- A 20 × 20 mm steel bar stands square on a housing's face and keeps rotary joints from turning with a spindle. This part fixes the bar to the face.
- Datum: the bar's axis and the housing's face.
- The face has two M8 threads, 23 mm to each side of the bar's axis, in the direction of the load.
- Load: if a joint seizes, 400 N sideways on the bar, up to 310 mm from the face, either way.
- Room: 76 mm along the line of the threads and 32 mm across it.
- The bar comes off with this part when the joints are serviced.
- Dry, painted. Two per machine, 60 a year.

The bar acts as a long lever: 400 N at 310 mm is 124 N m at the face. A rectangular foot with a screw at each side turns that into a pull on one screw.

The foot is S235, the better to weld to the bar, and 66 × 28 × 10 mm. Tipping about its far edge, 33 mm from the middle, the loaded screw has a lever of 56 mm and pulls 2.2 kN, which is light work for an M8.

The thickness follows from bending beside the bar on the pressed side, 23 mm from that edge: 2200 × 23 / (28 × 10² / 6) = 108 MPa. At 6 mm the same sum gives 301 MPa, beyond the steel's yield.

The width of 28 mm leaves 4 mm at each side of the bar for the weld. The blank is laser-cut, and the two 9 mm holes are drilled.

The part in OpenSCAD (millimetres):

```openscad
// Torque bar foot.

$fn = 96;

CLEAR_8 = 9; // ISO 273 medium

BAR_FOOT_L = 66;
BAR_FOOT_W = 28;
BAR_FOOT_T = 10;
BAR_FOOT_PITCH = 46;

eps = 0.01;

difference() {
    translate([-BAR_FOOT_W / 2, -BAR_FOOT_L / 2, 0])
        cube([BAR_FOOT_W, BAR_FOOT_L, BAR_FOOT_T]);

    for (y = [-BAR_FOOT_PITCH / 2, BAR_FOOT_PITCH / 2])
        translate([0, y, -eps])
            cylinder(d = CLEAR_8, h = BAR_FOOT_T + 2 * eps);
}
```
